The poppet of this check valve has no guide: your spring must both return it and keep it centred, without rubbing. It works in high purity gas and is baked at 150 °C.

Zero is a shoulder in the valve body, 16 mm inside, in an 18 mm socket whose corner has a small tool radius. The spring's outer edge is fixed there. Its middle is fixed to the poppet, on a 5.4 mm boss with a 4.1 mm stem passing through. The boss stands level with the shoulder when the valve is forced shut, 0.4 mm downstream at rest and 1.3 mm downstream when open. A 10.8 mm flange lies 1.2 mm upstream of the boss face and moves with it.

At rest the spring should press with 0.15 to 0.4 N toward zero. Gas flows through it at a drop of up to 0.11 bar and needs at least 20 mm². Yearly need: 10,000.

Level fixings at both edges allow a flat spring with no forming. It is cut by laser from 0.2 mm C-22 strip, cold rolled to a yield of 1000 MPa, then electropolished to round the edges.

Three spiral arms, 0.8 mm wide and sweeping 285°, join hub to rim. Their length makes them soft along the axis, while their width resists sideways movement. I estimate 0.6 N/mm, so 0.24 N at rest, and 510 MPa when fully open with the gas pushing on the arms; both need testing.

The slots between arms are 0.46 mm wide, over twice the strip's thickness, so they cut cleanly and let gas through. Each arm meets hub and rim in a broad foot with 0.4 mm radii, where bending is highest.

The rim is 17.8 mm across, which clears the tool radius in the socket, and 0.9 mm wide. The 5.6 mm hub has a 4.2 mm hole that passes the stem with 0.1 mm of play.

The model, in FreeCAD:

```python
"""Disc spring. Flat spring whose spiral arms load and centre the poppet. It is drawn free, as it lies when the valve is forced shut."""

import FreeCAD as App
import Part
from FreeCAD import Vector
from math import cos, degrees, radians, sin, sqrt

STEM_D = 4.2
DISC_D, HUB_D = 17.8, 5.6  # the rim clears the tool's radius in its socket
SPRING_T = 0.2  # 0.6 N/mm; at rest the hub stands 0.4 mm downstream of the rim, so 0.24 N of preload: the valve cracks at 0.04 bar
ARMS, ARM_W, ARM_SWEEP = 3, 0.8, 285
ARM_GAP, FOOT_W, FOOT_R = 0.7, 1.5, 0.4  # where an arm meets hub and rim
CHAMBER_D = 16.0


def polar(r, angle):
    return Vector(r * cos(radians(angle)), r * sin(radians(angle)), 0)


r0, r1 = HUB_D / 2 + ARM_GAP, CHAMBER_D / 2 - ARM_GAP - ARM_W
hub_foot, rim_foot = degrees(FOOT_W / r0), ARM_SWEEP - degrees(FOOT_W / r1)
pitch = 360 / ARMS


def spiral(side, start, end, turn=0):
    angles = [start + (end - start) * i / 16 for i in range(17)]
    curve = Part.BSplineCurve()
    curve.interpolate([polar(r0 + side + (r1 - r0) * a / ARM_SWEEP, a + turn) for a in angles])
    return curve


def fillet_arc(p, centre, q):
    middle = (p + q) * 0.5 - centre
    middle.normalize()
    return Part.Arc(p, centre + middle * FOOT_R, q).toShape()


def circle_corner(r, centre_r, angle, side):
    """Fillet between a radial line and a circle about the origin; side is +1 for counterclockwise of the line."""
    on_line = polar(sqrt(centre_r**2 - FOOT_R**2), angle)
    centre = on_line + polar(side * FOOT_R, angle + 90)
    on_circle = centre * (r / centre_r)
    return on_line, on_circle, fillet_arc(on_line, centre, on_circle)


def spiral_corner(curve, angle, side):
    """Fillet between a radial line and the start (side +1) or end (side -1) of a spiral."""
    edge = curve.toShape()
    first, last = edge.FirstParameter, edge.LastParameter
    near = first if side > 0 else last
    far = near + side * (last - first) / 8
    for _ in range(60):
        t = (near + far) / 2
        on_curve, tangent = edge.valueAt(t), edge.tangentAt(t)
        centre = on_curve + Vector(-tangent.y, tangent.x, 0) * (side * FOOT_R)
        if side * centre.dot(polar(1, angle + 90)) < FOOT_R:
            near = t
        else:
            far = t
    on_line = polar(centre.dot(polar(1, angle)), angle)
    return on_line, t, fillet_arc(on_line, centre, on_curve)


# The window between two arms: under the first one's inner spiral, over the next one's outer spiral
inner, outer = spiral(0, hub_foot, ARM_SWEEP), spiral(ARM_W, 0, rim_foot, pitch)
hub_r, rim_r = HUB_D / 2, CHAMBER_D / 2
next_rim = pitch + rim_foot

hub_a, hub_start, hub_fillet_a = circle_corner(hub_r, hub_r + FOOT_R, hub_foot, 1)
hub_b, hub_end, hub_fillet_b = circle_corner(hub_r, hub_r + FOOT_R, pitch, -1)
rim_a, rim_start, rim_fillet_a = circle_corner(rim_r, rim_r - FOOT_R, ARM_SWEEP, 1)
rim_b, rim_end, rim_fillet_b = circle_corner(rim_r, rim_r - FOOT_R, next_rim, -1)

inner_a, inner_t0, inner_fillet_a = spiral_corner(inner, hub_foot, 1)
inner_b, inner_t1, inner_fillet_b = spiral_corner(inner, ARM_SWEEP, -1)
outer_a, outer_t0, outer_fillet_a = spiral_corner(outer, pitch, 1)
outer_b, outer_t1, outer_fillet_b = spiral_corner(outer, next_rim, -1)

outline = Part.Wire([
    Part.Arc(hub_start, polar(hub_r, (hub_foot + pitch) / 2), hub_end).toShape(),
    hub_fillet_b,
    Part.LineSegment(hub_b, outer_a).toShape(),
    outer_fillet_a,
    outer.toShape(outer_t0, outer_t1),
    outer_fillet_b,
    Part.LineSegment(outer_b, rim_b).toShape(),
    rim_fillet_b,
    Part.Arc(rim_start, polar(rim_r, (ARM_SWEEP + next_rim) / 2), rim_end).toShape(),
    rim_fillet_a,
    Part.LineSegment(rim_a, inner_b).toShape(),
    inner_fillet_b,
    inner.toShape(inner_t0, inner_t1),
    inner_fillet_a,
    Part.LineSegment(inner_a, hub_a).toShape(),
    hub_fillet_a,
])
window = Part.Face(outline).extrude(Vector(0, 0, SPRING_T))

spring = Part.makeCylinder(DISC_D / 2, SPRING_T)
spring = spring.cut(Part.makeCylinder(STEM_D / 2, SPRING_T))
for i in range(ARMS):
    spring = spring.cut(window.rotated(Vector(0, 0, 0), Vector(0, 0, 1), i * pitch))

result = spring
Part.show(result)
```
